A vertical 12 mm ball screw, held lengthwise at its top end, needs its lower end kept in line at up to 1,500 rpm. Its 8 mm journal is a push fit, free to slide, in the inner ring of a 688 ball bearing, 16 mm outside and 5 mm wide, and reaches 7 mm below the bearing's top face. The screw's axis stands 16 mm in front of a vertical plate. Two M4 screws come through that plate from behind, 12.5 mm each side of the axis and 6 mm below the bearing's top face, and reach 8.5 mm out of it. A slide passes 28 mm in front of the plate. The side load is small, and the screw must be free to grow downward as it warms. Output is 300 robots a year with one each.

This end only centres the screw; the top end carries the thrust. A small 6061 block, 34 × 27 × 12 mm, is enough. Milling bores the seat square to the top face in one clamping.

The depth is the tight size. The block reaches 27 mm from the plate and leaves 1 mm to the slide. In front of the 16 mm bore that leaves a 3 mm wall, fair for a lightly loaded bearing.

The seat is 5 mm deep with a lead-in, bored 0.012 mm under size so the outer ring is held. Below it a 14 mm hole leaves a shoulder under the outer ring only. The journal passes through freely and can grow downward.

Two blind M4 threads in the rear face take the screws, with about 3.5 mm of metal between each and the bearing seat.

The model, in FreeCAD:

```python
"""Foot bearing block, drawn where it stands in the robot's head, with z up.

The plate's face is at y = 440 and the slide lies toward -y. The screw's axis is at x = 21, y = 424, and the bearing's top face at z = 540.
"""

import FreeCAD as App
import Part
from FreeCAD import Vector
from math import ceil

PITCH = {3: 0.5, 4: 0.7, 5: 0.8, 6: 1.0, 8: 1.25, 10: 1.5}
TAP_DRILL = {3: 2.5, 4: 3.3, 5: 4.2, 6: 5.0, 8: 6.8, 10: 8.5}
BEARING_FIT = 0.012
LEAD_IN = 0.5
BACK_Y = 440
SLIDE_Y = (402, 412)
SCREW_AT = (21, 424)
SCREW_FOOT = 540
Y, Z = Vector(0, 1, 0), Vector(0, 0, 1)


def about(middle, size):
    return middle - size / 2, middle + size / 2


def block(xs, ys, zs, r):
    box = Part.makeBox(xs[1] - xs[0], ys[1] - ys[0], zs[1] - zs[0], Vector(xs[0], ys[0], zs[0]))
    upright = [e for e in box.Edges if e.BoundBox.ZLength > 1]
    return box.makeFillet(r, upright)


def seat(d, centre, mouth, floor):
    """A bore along z with a lead-in at its mouth."""
    bore = Part.makeCylinder(d / 2, mouth - floor, Vector(*centre, floor), Z)
    lead_in = Part.makeCone(d / 2 + LEAD_IN, d / 2 - LEAD_IN, 2 * LEAD_IN, Vector(*centre, mouth), -Z)
    return [bore, lead_in]


def blind_thread(d, deep, mouth, way):
    r, drilled = TAP_DRILL[d] / 2, deep + ceil(2.5 * PITCH[d])
    return [
        Part.makeCylinder(d / 2, deep, mouth, way),
        Part.makeCylinder(r, drilled, mouth, way),
        Part.makeCone(r, 0, 0.6 * r, mouth + way * drilled, way),
    ]


support = block(about(SCREW_AT[0], 34), (SLIDE_Y[1] + 1, BACK_Y), (SCREW_FOOT - 12, SCREW_FOOT), r=1)
for tool in seat(16 - BEARING_FIT, SCREW_AT, SCREW_FOOT, SCREW_FOOT - 5):  # N7, for a 688 bearing
    support = support.cut(tool)
support = support.cut(Part.makeCylinder(14 / 2, 12, Vector(*SCREW_AT, SCREW_FOOT - 12), Z))

# Tapped holes: blind with room under the screw's tip
d, length, grip = 4, 16, 7.5
for x in about(SCREW_AT[0], 25):
    mouth = Vector(x, BACK_Y, SCREW_FOOT - 6)
    for tool in blind_thread(d, ceil(length - grip + 1.5 * PITCH[d]), mouth, -Y):
        support = support.cut(tool)

result = support.removeSplitter()
Part.show(result)
```
